Design the toothed cutter for a gear shaping machine that planes module 0.6, 45° involute serrations (addendum 0.24 mm, dedendum 0.36 mm, root fillet 0.15 mm) into soft steel shafts, under oil at 30 m/min, close beside a shoulder. Taking the spindle's flat 55 mm shoulder as datum, the cutter sits against it on a plain 31.75 mm pilot and is clamped with 12 kN by a washer and nut, 13 mm high together and up to 44 mm across, which must stay behind the cutting edges even after 5 mm has been sharpened away; the overall height may reach 32 mm and the diameter 75 mm. The edges take 1,000 N towards the spindle and 200 N sideways, and 500 cutters are needed a year from a shop that can hob only parallel gears and can't turn face grooves.

The nut must stay behind the edges, so it sits in a 48 mm recess. Web 8, nut stack 13, clearance 1 and sharpening 6 make the height 28 mm.

M2 high-speed steel suits 30 m/min. The body is turned from bar, the tooth gaps are roughed with a ball mill, and all fits and teeth are ground after hardening.

The 106 teeth measure 65 mm over the tips, which keeps their rear roots almost 4 mm outside the 54 mm hub, so the grinding wheel runs out freely. They taper at 3.5° for relief, each slice an involute on one base circle, so sharpening the 5° rake cone doesn't change the serration's flanks. Tip corners of 0.15 mm cut the root fillet.

A ball-milled groove round the seat frees its grinding wheel. It stands in from the recess wall to clear the mill's shank. The back face holds about 23 N m by friction at a coefficient of 0.1, against 6.5 N m from the cut, so the bore needs no keyway.

CAD program (CadQuery, mm):

```python
"""Cutter."""

from math import acos, atan, cos, pi, radians, sin, tan
import cadquery as cq

TEETH = 106
MODULE = 0.6
PRESSURE_ANGLE = 45
TIP_D = 65  # at the cutting edge
ADDENDUM = 0.6 * MODULE
DEDENDUM = 0.5 * MODULE
CORNER_R = 0.25 * MODULE  # on both sides of each tip, cuts the work's fillet root
RAKE = 5  # the cutting face is a hollow cone
RELIEF = 3.5  # on tips and roots, which gives 2.5 square to each flank
TOOTH_LENGTH = 14.5
REGRIND = 6  # of it may be sharpened away
BORE_D = 31.75  # takes the 1 1/4 inch pilot of the cutter spindle, +0.005/0
BORE_CHAMFER = 0.5
WEB = 8
NUT_STACK = 13  # the spindle's washer and thin M20 nut
NUT_CLEARANCE = 1  # behind the tips at the last sharpening, which keeps the nut inside the recess
HEIGHT = WEB + NUT_STACK + NUT_CLEARANCE + REGRIND
RECESS_D = 48  # takes the nut's washer, 44 across at most, and its socket
RECESS_CHAMFER = 0.4
RECESS_R = 1.2  # at the foot of the wall
LEDGE = 0.15  # the turned floor outside the groove stands so far above the ground seat
GROOVE_D = 43.8  # round the seat, where its grinding wheel runs out; set in from the wall for a ball mill's shank
GROOVE_R = 1
GROOVE_DEPTH = 0.3
HUB_D = 54
HUB_CHAMFER = 0.5
SHOULDER_ANGLE = 30  # cone from the hub to the rear ends of the teeth
SHOULDER_R = 2.5
RAKE_SLOPE = tan(radians(RAKE))
RELIEF_SLOPE = tan(radians(RELIEF))
PITCH_R = MODULE * TEETH / 2
FLANK_ANGLE = atan(tan(radians(PRESSURE_ANGLE)) / (1 - RAKE_SLOPE * RELIEF_SLOPE))
BASE_R = PITCH_R * cos(FLANK_ANGLE)
TOOTH_END = HEIGHT - TOOTH_LENGTH
FLOOR = WEB + LEDGE
BORE, GROOVE, RECESS, HUB = BORE_D / 2, GROOVE_D / 2, RECESS_D / 2, HUB_D / 2
MOUTH = RECESS + RECESS_CHAMFER


def tip_radius(z):
    return TIP_D / 2 - (HEIGHT - z) * RELIEF_SLOPE


def root_radius(z):
    return tip_radius(z) - ADDENDUM - DEDENDUM


def rake_height(r):
    return HEIGHT - (TIP_D / 2 - r) * RAKE_SLOPE


def shoulder_height(r):
    return TOOTH_END - (tip_radius(TOOTH_END) - r) * tan(radians(SHOULDER_ANGLE))


def involute(angle):
    return tan(angle) - angle


def half_tooth(r, z):
    """Angle from the middle of a tooth to its flank. Each height is a gear with its own profile shift."""
    shift = tip_radius(z) - ADDENDUM - PITCH_R
    at_base = (pi * MODULE / 4 + shift * tan(FLANK_ANGLE)) / PITCH_R + involute(FLANK_ANGLE)
    return at_base - involute(acos(BASE_R / r))


def relieved_tooth():
    """One tooth on +x, sunk into the root cone and longer than the cutter's at both ends."""
    outlines = []
    for z in (TOOTH_END - 1, HEIGHT + 1):
        foot, tip = root_radius(z) - 0.05, tip_radius(z)
        left = [(r * cos(half_tooth(r, z)), r * sin(half_tooth(r, z))) for r in (foot, (foot + tip) / 2, tip)]
        right = [(x, -y) for x, y in left]
        outline = (
            cq.Sketch()
            .arc(left[0], left[1], left[2])
            .arc(left[2], (tip, 0.0), right[2])
            .arc(right[2], right[1], right[0])
            .segment(right[0], left[0])
            .assemble()
            .vertices(">X")
            .fillet(CORNER_R)
            .reset()
        )
        outlines.append(outline.moved(cq.Location((0, 0, z))))
    return cq.Workplane("XY").placeSketch(*outlines).loft(ruled=True)


tooth = relieved_tooth()
teeth = tooth.newObject(
    [tooth.val().rotate(cq.Vector(0, 0, 0), cq.Vector(0, 0, 1), i * 360 / TEETH) for i in range(TEETH)]
)
hub_corner = (HUB, shoulder_height(HUB))
wall_foot = (RECESS, FLOOR)
outside = TIP_D / 2 + 1
section = (
    cq.Sketch()
    .polygon([
        (outside, rake_height(outside)), (MOUTH, rake_height(MOUTH)),  # rake face
        (RECESS, rake_height(MOUTH) - RECESS_CHAMFER), wall_foot,  # recess
        (GROOVE, FLOOR), (GROOVE, WEB), (BORE + BORE_CHAMFER, WEB),  # ledge and seat
        (BORE, WEB - BORE_CHAMFER), (BORE, BORE_CHAMFER),  # bore
        (BORE + BORE_CHAMFER, 0), (HUB - HUB_CHAMFER, 0),  # back face
        (HUB, HUB_CHAMFER), hub_corner, (outside, shoulder_height(outside)),  # hub and shoulder
        (outside, rake_height(outside)),
    ])
    .vertices(cq.selectors.NearestToPointSelector((*hub_corner, 0)))
    .fillet(SHOULDER_R)
    .reset()
    .vertices(cq.selectors.NearestToPointSelector((*wall_foot, 0)))
    .fillet(RECESS_R)
    .reset()
    .push([(GROOVE, WEB - GROOVE_DEPTH + GROOVE_R)])
    .circle(GROOVE_R, mode="s")
    .reset()
)
turned = cq.Workplane("XZ").placeSketch(section).revolve(360, (0, 0, 0), (0, 1, 0))
root_cone = cq.Solid.makeCone(root_radius(-1), root_radius(HEIGHT + 1), HEIGHT + 2, pnt=cq.Vector(0, 0, -1))
cutter = cq.Workplane(obj=root_cone).union(teeth).intersect(turned)

result = cutter
```
